Over the base of a display robot lies a black lid split along its middle, and this part is the top surface of the right half; it has to go on and come off with the upright screen in place. Dimensions are from the middle line and the wheel axis: a 68 mm square post stands centred 348 mm behind; from it a 10.5 mm thick glass, with 2.5 mm of soft foam on each face, runs to 384 mm ahead. An upright rim carries the part along an outline 280 mm out and 396 mm to front and rear, with 79 mm corners and a front that bends back by 6 degrees, on a 594 mm radius that starts 60 mm out, and is 43 mm lower along the side than at the middle. Steel angles that grip the glass end 2.5 mm under the part's inner edge. It takes hands and a small sign, never the screen's load; 200 a year.

The part is a cover, so thin sheet will do: 1.5 mm DC01, laser-cut and creased once. Its long free edge beside the glass gives under a hand: 50 N would bow it by about 5 mm, but after 2.5 mm it rests on the steel angles. The crease lies 200 mm from the middle. Outside it the sheet falls at 28 degrees, which brings it down to the rim's low side without any double curve.

Splitting the lid at the middle lets this half slide in from the side, so each cut-out is open towards the middle line:

- Round the post there is 1 mm of air.
- Along the glass the edge lies 7 mm from the middle. Glass and loose foam take 7.75 mm, so the sheet squeezes the foam by 0.75 mm and closes this gap against dust and spills. The gaps round the post and ahead of the glass stay open, and a spill can still run in there.
- Ahead of the glass the slot runs 3 mm further, so the sheet can't touch the glass's edge.

Where the halves meet, each stops 0.25 mm short of the middle. The sheet has no screw holes of its own; the rim welded under it takes the fixings, and both are then powder coated together.

The model, in build123d:

```python
"""Right deck top.

X points forward from the wheel axis, Y left from the middle line, so this half has negative Y; Z points up from the floor."""

import math
from functools import cache
from build123d import *

HALF_L, HALF_W, CORNER_R = 402, 286, 85
NOSE_FLAT, BOW_R, BOW = 60, 600, 6  # the front is flat in the middle and falls back by BOW degrees
SKIN = 1.5
SHELL_TOP = 285
BAND_H = 20
BAND_LEAN = 6
DECK_Z, DECK_FLAT, DECK_SLOPE, DECK_BEND_R = 365, 200, 28, 3
RIM_Z = SHELL_TOP + BAND_H
DECK_GAP, DECK_PLAY, GLASS_PLAY = 0.25, 1, 3
POST = 68
POST_X = -348
GLASS_SLOT = 14
GLASS_FRONT = 384


def cos(a):
    return math.cos(math.radians(a))


def tan(a):
    return math.tan(math.radians(a))


def span(x0, x1, y0, y1, r=0):
    """A rectangle by its edges."""
    with BuildSketch(mode=Mode.PRIVATE) as s:
        with Locations(((x0 + x1) / 2, (y0 + y1) / 2)):
            RectangleRounded(abs(x1 - x0), abs(y1 - y0), r) if r else Rectangle(abs(x1 - x0), abs(y1 - y0))
    return s.sketch


def facet_x(y, inset=0):
    """x of the front's slanted facet at y."""
    return HALF_L - inset / cos(BOW) - (abs(y) - NOSE_FLAT - BOW_R * tan(BOW / 2)) * tan(BOW)


def plan_corners(inset):
    """Corners and radii of the left half of the plan, from the front back."""
    return ([(HALF_L - inset, NOSE_FLAT + (BOW_R - inset) * tan(BOW / 2)), (facet_x(HALF_W - inset, inset), HALF_W - inset), (inset - HALF_L, HALF_W - inset)],
            [BOW_R - inset, CORNER_R - inset, CORNER_R - inset])


@cache
def plan(inset=0):
    """The outline of the base, moved in by inset."""
    left, radii = plan_corners(inset)
    rear = (inset - HALF_L, 0)
    with BuildSketch(mode=Mode.PRIVATE) as s:
        with BuildLine():
            FilletPolyline(rear, *[(x, -y) for x, y in left[::-1]], *left, (inset - HALF_L, 1), radius=radii[::-1] + radii)
            Line((inset - HALF_L, 1), rear)
        make_face()
    return s.sketch


def deck_section(sink):
    """All that lies under the left half of the deck's face, lowered by sink."""
    crease, z = DECK_FLAT - sink * tan(DECK_SLOPE / 2), DECK_Z - sink
    with BuildSketch(mode=Mode.PRIVATE) as s:
        Polygon((DECK_GAP, RIM_Z), (HALF_W + 4, RIM_Z), (HALF_W + 4, z - (HALF_W + 4 - crease) * tan(DECK_SLOPE)), (crease, z), (DECK_GAP, z), align=None)
        fillet(s.vertices().group_by(Axis.Y)[-1].sort_by(Axis.X)[-1], DECK_BEND_R + SKIN - sink)
    return Plane.YZ * s.sketch


def deck_block(sink):
    with BuildPart(mode=Mode.PRIVATE) as block:
        extrude(plan(BAND_LEAN), amount=DECK_Z + 1)
        extrude(deck_section(sink), amount=HALF_L, both=True, mode=Mode.INTERSECT)
    return block.part


def make_left_deck_top():
    with BuildPart() as p:
        add(Solid.thicken(Shell([f for f in deck_block(0).faces() if f.normal_at().Z > 0.5]), -SKIN))
        with BuildSketch(Plane.XY.offset(DECK_Z)):  # round the post, and along the glass, where it squeezes the foam
            add(span(POST_X - POST / 2 - DECK_PLAY, POST_X + POST / 2 + DECK_PLAY, -5, POST / 2 + DECK_PLAY, 1))
            add(span(POST_X, GLASS_FRONT + GLASS_PLAY, -5, GLASS_SLOT / 2, 1))
        extrude(amount=-SKIN, mode=Mode.SUBTRACT)
    return p.part


left = make_left_deck_top()

with BuildPart() as p:
    add(left)
    mirror(about=Plane.XZ, mode=Mode.REPLACE)

result = p.part
```
